A 1 mm rubber wiper closes each end of a ball-guided slide, and its lips sweep the raceways beside it. It needs a stiff backing so that the lips do not fold and the screws do not sink in.

Positions are from the stage's middle (y) and the bed (z). The wiper lies on two end caps, which span z 9.5 to 26.5 and reach out to y ±39.5. M3 screws with 5.5 mm heads go through at y ±30.95, z 12.5 and 23.5. The raceways' faces are at y ±40.5 and the channel's floor at z 8. During assembly a ball nut's flange, 40 wide with its lower flat at z 16, is pushed through between the caps. Buffers pass above z 28. Grease and some dust; 1,000 a year.

A flat part that only spreads screw pressure can be thin sheet: 1 mm 304 stainless, laser-cut and tumbled so that no burr cuts the rubber.

Its shape is a wide U. Two ends, 17 mm high, cover the caps, and a strap 5 mm high joins them underneath, so one piece keeps both ends of the wiper in line. The opening is 44 mm wide and starts at z 14.5. The nut's flange therefore passes with 2 mm on each side and 1.5 mm below.

The outer edges stop at y ±39.5, 1 mm short of the raceways: only rubber may touch those. The underside clears the floor by 1.5 mm and the top stays 1.5 mm under the buffers. The four holes are 3.4 mm. The opening's lower corners have a 3 mm radius.

CAD program (build123d, mm):

```python
"""Wiper plate."""

import math
from build123d import *

PZ = (0, 0, 1)
SIDES = (-1, 1)
CLEAR = {3: 3.4, 4: 4.5, 5: 5.5, 6: 6.6}  # ISO 273 clearance holes
BALL_D = 4
ROW_Y = 40
ROW_Z = 18
GUIDE_GAP = 1  # between slide and raceway
APEX_W = 1.5
RACE_H = 12
RACE_BEVEL = 1.5
TURN_R = 4.25
TURN_Y = ROW_Y - TURN_R
CAP_H = 17
CAP_SCREW_Y = -4.8
CAP_SCREW_Z = 5.5
WIPER_T, WIPER_GAP_W, WIPER_GAP_Z = 1, 44, 14.5
WIPER_PRESS = 0.3  # its lips are cut this much into the raceways
SLIDE_W = 2 * ROW_Y - GUIDE_GAP


def rounded(corners):
    """A sketch through corners (u, v) or (u, v, radius)."""
    with BuildSketch() as outline:
        Polygon(*[c[:2] for c in corners], align=None)
        for u, v, radius in (c for c in corners if len(c) == 3):
            fillet(outline.vertices().sort_by_distance((u, v, 0))[0], radius)
    return outline.sketch


def mirrored(half):
    """The whole outline from the corners of its half at positive u."""
    return [*half, *[(-c[0], *c[1:]) for c in reversed(half)]]


CAP_SCREWS = [(s * (TURN_Y + CAP_SCREW_Y), ROW_Z + k * CAP_SCREW_Z) for s in SIDES for k in SIDES]


def wiper_outline(lips):
    """(y, z) of the wiper, whose lips fill the raceways, or of the plate that backs it."""
    side, low, high = SLIDE_W / 2, ROW_Z - CAP_H / 2, ROW_Z + CAP_H / 2
    face, radius, land = GUIDE_GAP / 2 + WIPER_PRESS, BALL_D / 2 + WIPER_PRESS, RACE_H / 2 - RACE_BEVEL
    start, end = math.acos(face / radius), math.asin(APEX_W / 2 / radius)
    reach, middle = radius / math.cos((start - end) / 2), (start + end) / 2
    arch = [(face, radius * math.sin(start)), (reach * math.cos(middle), reach * math.sin(middle), radius - 0.2), (radius * math.cos(end), APEX_W / 2)]
    half = [(side - ROW_Y, RACE_H / 2), (face, land), *arch] if lips else []
    lip = [(ROW_Y + y, ROW_Z + s * z, *r) for s in SIDES for y, z, *r in half[::-s]]
    return mirrored([(side, low, 1), *lip, (side, high, 1), (WIPER_GAP_W / 2, high, 1), (WIPER_GAP_W / 2, WIPER_GAP_Z, 3)])


lips = False

with BuildPart() as sheet:
    with BuildSketch():
        add(rounded(wiper_outline(lips)))
        with Locations(*CAP_SCREWS):
            Circle(CLEAR[3] / 2, mode=Mode.SUBTRACT)
    extrude(amount=WIPER_T, dir=PZ)

result = sheet.part
```
